Five equal gears form the middle of a six-stage timer train in a pool cleaner. The whole train must slow an impeller by about 2200 to 1, so each stage by about 3.6.

They stack alternately on two fixed steel pins, 2 mm across and 13.8 mm apart. Each gear sits 3.4 mm higher than the one before it, which leaves 6.8 mm of height for each on its own pin. The case leaves 12.6 mm of radius round the pins. The impeller's pinion and the output wheel will copy your teeth; the output wheel is 3.1 mm thick.

Running load at the last mesh is 4.6 N at the pitch circle. If the output jams with the pump at full flow, it reaches 28 N: 0.3 N m on a pitch radius of 10.8 mm. The gears run in water with sand below 1 mm, without grease.

That makes 250,000 gears a year.

A wheel of 36 teeth and a pinion of 10 give 3.6 a stage, and 3.6⁶ = 2177. On 13.8 mm centres that means module 0.6. Ten teeth would be undercut, so the pinion is shifted by +0.35 and the wheel by −0.35, which leaves the centres alone. The wheel is 22.4 mm across and clears the case.

The wheel is 2.6 mm thick and the pinion ends at 6.7 mm, so gears on one pin keep 0.1 mm between them. The bore is 2.15 mm, a free fit for gritty water.

Acetal runs on steel without grease, and at 250,000 a year both sets of teeth are moulded in one piece.

The last pinion is the weak one. Its tooth is 0.92 mm thick at the root and is loaded 0.87 mm above it: 6 × 28 × 0.87 / (3.1 × 0.92²) = 56 MPa in a jam, under acetal's yield of about 65, but not by much. Running, it is 9 MPa. A hard jam at full flow may still bend teeth, so this needs a test.

CAD program (CadQuery, mm):

```python
"""Timer gear."""

import math
import cadquery as cq

TIMER_MODULE = 0.6
PINION_TEETH = 10
WHEEL_TEETH = 36
PINION_SHIFT = 0.35
TIMER_BORE = 2.15
TIMER_RISE = 3.4
TIMER_FACE = 2.6
BACKLASH = 0.18  # of the module


def cos(degrees):
    return math.cos(math.radians(degrees))


def sin(degrees):
    return math.sin(math.radians(degrees))


def tan(degrees):
    return math.tan(math.radians(degrees))


def polar(r, degrees):
    return (r * cos(degrees), r * sin(degrees))


def gear(module, teeth, shift, z0, z1):
    """A spur gear of 20 degrees, with a tooth on +x."""
    pitch = module * teeth / 2
    base, root, tip = pitch * cos(20), pitch - module * (1.25 - shift), pitch + module * (1 + shift)
    half_tooth = (math.pi / 2 + 2 * shift * tan(20) - BACKLASH / 2) / teeth + tan(20) - math.radians(20)
    start = max(base, root)
    flank = [
        (r, math.degrees(half_tooth - math.tan(math.acos(base / r)) + math.acos(base / r)))
        for r in (start, 0.6 * start + 0.4 * tip, tip)
    ]
    foot, step = flank[0][1], 360 / teeth

    profile = cq.Workplane("XY", origin=(0, 0, z0)).moveTo(*polar(root, -foot))
    for at in (k * step for k in range(teeth)):
        rising = [polar(r, at - a) for r, a in flank]
        falling = [polar(r, at + a) for r, a in reversed(flank)]
        if root < start:
            profile = profile.lineTo(*rising[0])
        profile = (
            profile.threePointArc(rising[1], rising[2])
            .lineTo(*falling[0])
            .threePointArc(falling[1], falling[2])
        )
        if root < start:
            profile = profile.lineTo(*polar(root, at + foot))
        profile = profile.lineTo(*polar(root, at + step - foot))
    return profile.close().extrude(z1 - z0)


wheel = gear(TIMER_MODULE, WHEEL_TEETH, -PINION_SHIFT, 0, TIMER_FACE)
pinion = gear(TIMER_MODULE, PINION_TEETH, PINION_SHIFT, TIMER_FACE, 2 * TIMER_RISE - 0.1)

result = wheel.union(pinion).faces(">Z").workplane(origin=(0, 0, 0)).hole(TIMER_BORE)
```
